Behind a robot's elbow housing is the opening through which one motor and its plugs are fitted. It needs a removable lid.

All sizes in mm from the elbow's swing axis; the housing's flat rear face lies 65 behind it.
- The face's outline is a soft-cornered rectangle, 102 wide, from 65 below the axis to 91 above it.
- M4 threads in the face: 42.5 to each side, at 56 above and 30 below the axis.
- The motor stands 4 out of the face, and bent leads stand 9 out.
- As the elbow swings, the lid passes through a fork 126 wide, whose floor comes to 130 from the axis.

Dry indoor use, in plain view, flame-retardant. The yearly need is 800.

I continue the housing's outline as a shallow dome, injection moulded in coloured PC-ABS V0 with a wall of about 2.5 mm. It starts flush at 102 x 156 and is 24 deep, which leaves about 12 mm over the bent leads.

The swing sets the corners. A square box 24 deep would have its upper edge √(89² + 91²) = 127 from the axis, only 3 short of the fork's floor. Rounding the dome in toward the back brings its furthest point to about 115. At 102 wide it has 12 to each side in the fork.

The four screws sit near the sides, and the dome narrows from 51 to 42 half width by 21 deep. A closed well would break through that slope, so each well opens sideways. The M4 heads bear on floors 4 thick. All of it draws straight out of a two-plate tool.

The model, in CadQuery:

```python
"""Rear cover. z = 0 lies on the housing's rear face, 65 behind the swing axis, and +z points to the rear; y is the height above the axis."""

import math
import cadquery as cq

CLEARANCE = {2.5: 2.9, 3: 3.4, 4: 4.5, 5: 5.5, 6: 6.6}
COUNTERBORE = {3: 6.5, 4: 8, 5: 10, 6: 11}
DRAFT = math.tan(math.radians(1.1))

REAR_COVER = [(0, 51, -65, 91, 4, 4), (8, 50.5, -63, 89, 4, 4), (15, 48, -58, 83, 4, 4), (21, 42, -48, 72, 4, 4), (24, 34, -38, 60, 4, 4)]
REAR_COVER_SCREWS = [(42.5, 56), (-42.5, 56), (42.5, -30), (-42.5, -30)]
COVER_WALL, COVER_FLOOR = 2.5, 4


def section(level, half, low, high, full_low, full_high):
    """A flowing section that is symmetric about x = 0. Fullness 2 is an ellipse and 7 nearly square; the flat of a full section leans by the draft."""
    sides = []
    for side in (1, -1):
        spots = []
        for k in range(17):
            angle = math.pi * (k / 16 - 0.5)
            full = full_low if angle < 0 else full_high
            size = (abs(math.cos(angle)) ** full + abs(math.sin(angle)) ** full) ** (-1 / full)
            a, b = half * size * math.cos(angle), (high - low) / 2 * size * math.sin(angle)
            lean = DRAFT * min(full - 2, 1)
            spots.append(cq.Vector(side * a, (low + high) / 2 + b * (1 - lean * a * 2 / (high - low)), level))
        step = math.pi * half / 16
        ways = [cq.Vector(side * step, step * DRAFT * min(full_low - 2, 1), 0), cq.Vector(-side * step, step * DRAFT * min(full_high - 2, 1), 0)]
        sides.append(cq.Edge.makeSpline(spots, tangents=ways, parameters=list(range(17)), scale=False))
    return cq.Wire.assembleEdges(sides)


def flowing(rows, count=14):
    """A smooth solid through sections; more are set between them, at even steps, on curves that never overshoot."""
    steps = [math.hypot(b[0] - a[0], max(abs(v - u) for u, v in zip(a[1:4], b[1:4]))) for a, b in zip(rows, rows[1:])]
    rates = [[(v - u) / h for u, v in zip(a, b)] for a, b, h in zip(rows, rows[1:], steps)]
    slopes = [rates[0], *([2 * p * q / (p + q) if p * q > 0 else 0 for p, q in zip(a, b)] for a, b in zip(rates, rates[1:])), rates[-1]]
    wires = []
    for i in range(count):
        s, k = i * sum(steps) / (count - 1), 0
        while k < len(steps) - 1 and s > steps[k]:
            s, k = s - steps[k], k + 1
        t, h = s / steps[k], steps[k]
        wires.append(section(*((1 + 2 * t) * (1 - t) ** 2 * a + t * (1 - t) ** 2 * h * p + t * t * (3 - 2 * t) * b + t * t * (t - 1) * h * q for a, b, p, q in zip(rows[k], rows[k + 1], slopes[k], slopes[k + 1]))))
    return cq.Workplane(cq.Solid.makeLoft(wires))


def well_outline(level, radius):
    """A round well at the origin that widens towards +x, where it opens through the skirt."""
    lean = math.acos(-0.5 / 12)
    c, s = math.cos(lean), math.sin(lean)
    far = radius + 0.5
    return (
        cq.Workplane("XY", origin=(0, 0, level))
        .moveTo(12 + far * c, far * s)
        .lineTo(radius * c, radius * s)
        .threePointArc((-radius, 0), (radius * c, -radius * s))
        .lineTo(12 + far * c, -far * s)
        .close()
        .val()
    )


def wells(*stations):
    """A drafted well at each screw, through stations (level, radius), open to the nearer side."""
    well = cq.Solid.makeLoft([well_outline(*station) for station in stations], True)
    return cq.Workplane("XY").newObject(
        [well.moved(cq.Location((x, y, 0), (0, 0, 1), 0.0 if x > 0 else 180.0)) for x, y in REAR_COVER_SCREWS]
    )


height = REAR_COVER[-1][0]
well_radius = COUNTERBORE[4] / 2

screw_holes = (
    cq.Workplane("XY", origin=(0, 0, -1))
    .pushPoints(REAR_COVER_SCREWS)
    .circle(CLEARANCE[4] / 2)
    .extrude(COVER_FLOOR + 2)
)
skin = (
    flowing(REAR_COVER, 9)
    .cut(wells((COVER_FLOOR, well_radius), (height + 1, well_radius + height * DRAFT)))
    .cut(screw_holes)
)

room = flowing(
    [(z - COVER_WALL * z / height, half - COVER_WALL, low + COVER_WALL, high - COVER_WALL, *full) for z, half, low, high, *full in REAR_COVER], 9
).cut(wells((-1, well_radius + 1.7), (height + 1, well_radius + 1.7 + height * DRAFT)))

result = skin.cut(room)
```
